- Stiffens a lift-off deck panel of 3 mm steel along its middle, and comes away with it when the battery is taken out.
- The panel closes a bay 500 mm long between two cross rails. Datum: the panel's underside at the middle of the bay.
- At each end a fixed steel seat, 60 mm wide, reaches 25 mm into the bay, with its top 37 mm below the datum.
- Load: a pallet runner along the rib, 8.2 N per mm, about 4 kN in all.
- Must drop in and lift out by hand without catching the rails.
- Damp and muddy; coated together with the panel.
- One for each of 200 machines a year.

The 37 mm between panel and seats is all the depth there is, so the rib fills it. A channel 50 mm wide in 3 mm S355, open upward, has its flange edges stitch welded to the panel. The flat web is below and rests squarely on the seats.

Between the middles of its bearings it spans 472 mm: 8.2 × 472² / 8 = 228 N m. The channel alone has about 1,950 mm³, so the stress is 117 MPa, and the panel that closes it into a box helps further.

It is 494 mm long. That leaves 3 mm to each rail for lifting out, and 22 mm on each seat.

A bar 37 mm deep would be as strong at 10 mm thick, but would prop the panel on a narrow line. Two bends give two lines of support, 47 mm apart.

The model, in CadQuery:

```python
"""Panel rib. The origin is the middle of the web's underside, 37 mm below the panel's underside; x runs along the rib, and z up."""

import cadquery as cq

LENGTH = 1250
TUBE = 40
RAIL_H = 80
CROSS_X = (400, 980)
BAYS = ((TUBE, CROSS_X[0] - RAIL_H / 2), (CROSS_X[0] + RAIL_H / 2, CROSS_X[1] - RAIL_H / 2), (CROSS_X[1] + RAIL_H / 2, LENGTH - TUBE))
BAY_L = [b - a for a, b in BAYS]
PANEL = 3
RIB, RIB_T, RIB_GAP = (50, TUBE - PANEL), 3, 3  # a channel that comes off with the panel, and rests on two cleats

(wide, deep), long = RIB, BAY_L[1] - 2 * RIB_GAP

inside = (
    cq.Workplane("XY", origin=(0, 0, RIB_T))
    .box(long, wide - 2 * RIB_T, deep - RIB_T, centered=(True, True, False))
    .edges("|X and <Z")
    .fillet(RIB_T)
)
rib = (
    cq.Workplane("XY")
    .box(long, wide, deep, centered=(True, True, False))
    .edges("|X and <Z")
    .fillet(2 * RIB_T)
    .cut(inside)
)

result = rib
```
